Two depth cameras sit behind the curved front of a serving robot. The window hides them from guests and keeps splashes out, while they see through it.

- Datum: the robot's vertical axis and the floor.
- Opening in the front shell: 176 x 78 mm, corners 8 mm, centred at height 165. The shell's outside radius is 250 mm, its inside 246.5.
- Camera lenses: 222 mm ahead of the axis, 45 mm to each side, at height 152. One looks 38 degrees up, the other 15 degrees down; the field is 58 degrees wide and 45 high.
- Outside, the window should lie flush with the shell.
- It is fitted from inside, before the shell goes on the robot, and no fastener may show.
- Kicks, chair legs and wet cloths reach it.
- 2,000 needed yearly.

Kicks rule out glass and acrylic, so it is tinted polycarbonate, moulded to the shell's curve.

The pane fills the opening with 0.2 to 0.4 mm to spare on each side and follows the 250 mm radius, as it must to lie flush. Behind the shell it spreads into a flange 3 mm wide and 1.5 mm thick, which is taped to the shell's inside. A flange that met the shell at 246.5 mm would leave the tape no room: 0.8 mm foam tape would set the pane 0.8 mm back from flush. So the flange lies that much further in, between radii of 244.2 and 245.7 mm, while the pane's face is at 250. A push from outside loads that tape, but the flange can't fall out forwards.

The cameras want thin, even material. I hollow the pane from behind to 2 mm, and leave a rim of about 2 mm that joins it to the flange. The face is at most 28 mm ahead of the lenses. The steepest ray, 60.5 degrees up, therefore crosses it no higher than about 202, below the opening's upper edge at 204. The lowest crosses no lower than about 130, above the lower edge at 126. So neither camera sees the frame. All of it draws straight forward, and the gate sits on the hidden flange.

The part in FreeCAD (millimetres):

```python
"""Camera window."""

import math

import FreeCAD as App
import Part
from FreeCAD import Vector

BASE_R = 250
SKIRT_WALL = 3.5
SKIRT_R = BASE_R - SKIRT_WALL  # inside
TAPE_T = 0.8
FLANGE_R = SKIRT_R - TAPE_T  # the tape lies between flange and shell
TOP_Z = 388
PANE_W, PANE_H, PANE_Z = 176, 78, 165


def drum(r, z0, z1):
    return Part.makeCylinder(r, z1 - z0, Vector(0, 0, z0))


def rounded_rectangle(origin, w, h, r):
    """A wire square to x, centred on origin."""
    y, z = w / 2, h / 2
    k = r * (1 - math.sqrt(0.5))  # from the sharp corner to the middle of the arc

    def p(a, b):
        return origin + Vector(0, a, b)

    edges = [
        Part.LineSegment(p(r - y, -z), p(y - r, -z)),
        Part.Arc(p(y - r, -z), p(y - k, k - z), p(y, r - z)),
        Part.LineSegment(p(y, r - z), p(y, z - r)),
        Part.Arc(p(y, z - r), p(y - k, z - k), p(y - r, z)),
        Part.LineSegment(p(y - r, z), p(r - y, z)),
        Part.Arc(p(r - y, z), p(k - y, z - k), p(-y, z - r)),
        Part.LineSegment(p(-y, z - r), p(-y, r - z)),
        Part.Arc(p(-y, r - z), p(k - y, k - z), p(r - y, -z)),
    ]
    return Part.Wire([e.toShape() for e in edges])


def pad(origin, w, h, r, length, taper=0):
    """A rounded rectangle drawn out along -x."""
    start = rounded_rectangle(origin, w, h, r)
    along = Vector(-length, 0, 0)
    if taper == 0:
        return Part.Face(start).extrude(along)
    inset = length * math.tan(math.radians(taper))
    end = rounded_rectangle(origin + along, w - 2 * inset, h - 2 * inset, r - inset)
    return Part.makeLoft([start, end], True, True)


def pane_prism(grow=0.0, draft=0.0):
    return pad(Vector(-225, 0, PANE_Z), PANE_W + 2 * grow, PANE_H + 2 * grow, 8 + grow, 30, draft)


part = drum(BASE_R, 0, TOP_Z).cut(drum(FLANGE_R - 1.5, 0, TOP_Z)).common(pane_prism(3))
part = part.cut(drum(BASE_R + 1, 0, TOP_Z).cut(drum(FLANGE_R, 0, TOP_Z)).cut(pane_prism(-0.1, 0.6)))  # leaves the flange that is taped in
part = part.cut(drum(BASE_R - 2, 0, TOP_Z).common(pane_prism(-2, 0.6)))

result = part.removeSplitter()
Part.show(result)
```
